A pair of these keeps a hanging chip chute from swinging and carries a cross bar in front of it, which takes knocks from bins. Along one straight line, measured from the rearmost screw, the chute's cheek is held by M6 screws at 0 and 58 mm, the conveyor's frame by one at 198 mm, and the cross bar by one at 282 mm. The bar closes the front from 303 to 306 mm and is 30 mm high. A knock of 300 N may hit it in any direction, shared by both sides. Behind the bar's screw there is room for only a thin lock nut. The surroundings are wet. Two per machine make 400 a year.

Beyond the frame's screw the arm is free, and a knock on the bar's front acts 306 - 198 = 108 mm out, so a share of 150 N bends it with 16.2 Nm. The worst direction is sideways, across the thickness. A strip of 30 x 5 mm has 23.4 x 25 / 6 = 97.5 mm³ left at the screw hole, which gives 166 MPa. In 3 mm it would be 462 MPa, beyond the 235 MPa of S235. Up and down the stress is only about 22 MPa.

The arm is laser-cut flat and zinc-plated, with nothing to bend. It runs from 15 mm behind the first screw to 300 mm, 3 mm short of the bar, and is as high as the bar.

Holes are 6.6 mm, with one more at 118 mm. The one for the bar is tapped M6, so the screw holds in the arm itself and the thin nut only locks it.

The part in CadQuery (millimetres):

```python
"""Chute arm."""

import cadquery as cq

CLEAR = {4: 4.5, 5: 5.5, 6: 6.6, 8: 9, 10: 11}  # clearance holes by the screw's size, ISO 273
ARM_ENDS = (-15, 300)
ARM_W = 30
ARM_T = 5
ARM_CHEEK, ARM_SPARE, ARM_BRACE, ARM_BAR = (0, 58), 118, 198, 282  # holes along the arm

arm = (
    cq.Workplane("YZ")
    .workplane(offset=-ARM_T / 2)
    .center(sum(ARM_ENDS) / 2, 0)
    .rect(ARM_ENDS[1] - ARM_ENDS[0], ARM_W)
    .extrude(ARM_T)
)
arm = arm.cut(
    cq.Workplane("YZ")
    .pushPoints([(y, 0) for y in (*ARM_CHEEK, ARM_SPARE, ARM_BRACE)])
    .circle(CLEAR[6] / 2)
    .extrude(ARM_T, both=True)
)
arm = arm.cut(cq.Workplane("YZ").center(ARM_BAR, 0).circle(6 / 2).extrude(ARM_T, both=True))  # M6

result = arm
```
